Two plastic guide rails hang under a robot arm. At their rear end they must be carried, yet stay free to grow and shrink with temperature. This part carries one rail there.

Measured outward from the end face of a cross rod:

- 0 mm: the rod, 9.525 mm across, tapped M5.
- 0 to 4.76 mm: the rail, with a slot 7.2 mm high and 9.6 mm long.
- 22.9 mm: the inner face of a gearbox plate, with a countersunk M5 hole in line with the rod.

One M5 screw through the plate pulls everything together with about 2 kN. None of that may clamp the rail. The rail must slide 1.2 mm either way and carries only a few newtons. Indoor use. Four are needed a year.

To leave the rail free, the clamping force has to pass through its slot and not through the rail. So the spacer ends in a peg, 7 mm across, that reaches through the slot and bears on the rod. The peg is 4.96 mm long, 0.2 mm more than the rail's thickness, and that gap lets the rail slide. In the 9.6 mm slot the peg leaves 1.3 mm either way.

Behind the peg the body is 9.525 mm across, a stock bar size. Its shoulder keeps the rail from wandering sideways. The overall length of 22.9 mm fills the space up to the plate.

With a 5.2 mm bore for the screw, the peg's chamfered end has 13 mm² of contact. Two kilonewtons make 154 MPa there, which 6061-T6 takes and a plastic would not. The peg is turned on the bar; then the spacer is drilled, parted off and faced to length.

The model, in CadQuery:

```python
"""Rail spacer. Its peg passes through the rail and bears on the rear rod, so that the screw leaves the rail free."""

import cadquery as cq

OUTER = 101.6
SLEEVE_BORE = 5.2
AXLE_BAR = 9.525
RAIL_Y = 27.9
RAIL_T = 4.76
RAIL_PEG_D = 7
RAIL_FLOAT = 0.2
PLATE_Y = OUTER / 2


def lathe(*points):
    """Half a section, as (radius, z), revolved about Z."""
    return cq.Workplane("XZ").polyline(points).close().revolve(360, (0, 0), (0, 1))


bore, peg, r, shoulder, length = SLEEVE_BORE / 2, RAIL_PEG_D / 2, AXLE_BAR / 2, RAIL_T + RAIL_FLOAT, PLATE_Y - RAIL_Y
spacer = lathe(
    (bore, 0),
    (peg - 0.2, 0),
    (peg, 0.2),
    (peg, shoulder),
    (r, shoulder),
    (r, length - 0.3),
    (r - 0.3, length),
    (bore + 0.3, length),
    (bore, length - 0.3),
)

result = spacer
```
